A small ABS water tank in a toy is open at its rear and has to be closed watertight for life, 200,000 times a year. The opening, measured from the tank's axis, is a circle of 9.3 mm radius cut off by a flat 5.4 mm below the centre; the rim round it is about 1.27 mm wide and flat. Inside, a wick tube ends 3.6 mm short of the rim, and outside there is 7 mm of room behind it. The water has no pressure beyond its own depth, but the toy is dropped and shaken.

Screws or a gasket would not fit on a rim 1.27 mm wide, so the lid is welded ultrasonically, and it is ABS because the tank is. The plate is 1.3 mm thick and follows the rim's outline.

A ridge runs round the middle of the rim to start the melt: 0.7 mm wide at its foot, 0.35 mm high and almost sharp at the top. As moulded, the lid stands on this ridge, and the weld melts it and closes the gap.

A spigot inside the ridge centres the lid with 0.1 mm of play a side, so the ridge cannot wander off the narrow rim. It enters the tank by 1.2 mm, which stays clear of the wick tube. It is hollow, with a wall of about 1.1 mm, because a solid plug would sink and take water room.

CAD program (CadQuery, mm):

```python
"""Tank lid. z runs along the tank's axis into the tank, with the rim at z = -41, and y is up. A spigot locates it, and an energy director runs round the middle of the tank's rim. Drawn as moulded: the weld melts the ridge and closes the gap"""

from math import radians, sqrt, tan
import cadquery as cq

WALL = 1.3
TANK_END = -41
TANK_R = 11
TANK_FLAT = -7.1
TANK_INSET, DIRECTOR_INSET, DIRECTOR_W, DIRECTOR_H = 1.7, 1.05, 0.7, 0.35


def lean(height, draft):
    return abs(height) * tan(radians(draft))


def drafted(section, root, tip, draft):
    """A section extruded from height root to height tip, narrowing by the draft."""
    solid = section.extrude(abs(tip - root), taper=draft)
    if tip < root:
        solid = solid.mirror("XY")
    return solid.translate((0, 0, root))


def tank_section(i):
    r, y = TANK_R - i, TANK_FLAT + i
    x = sqrt(r**2 - y**2)
    return cq.Workplane("XY").moveTo(-x, y).lineTo(x, y).threePointArc((0, r), (-x, y)).close()


face, flank = TANK_END - DIRECTOR_H, 40
lid = (
    drafted(tank_section(DIRECTOR_INSET - DIRECTOR_W / 2), face, TANK_END, flank)
    .cut(drafted(tank_section(DIRECTOR_INSET + DIRECTOR_W / 2 - lean(DIRECTOR_H, flank)), TANK_END, face, flank))
    .union(drafted(tank_section(0.4), face, face - WALL, 0))
    .union(drafted(tank_section(TANK_INSET + 0.1), face, TANK_END + 1.2, 2))
    .cut(drafted(tank_section(TANK_INSET + 1.2), TANK_END + 1.2, face, 2))
)

result = lid
```
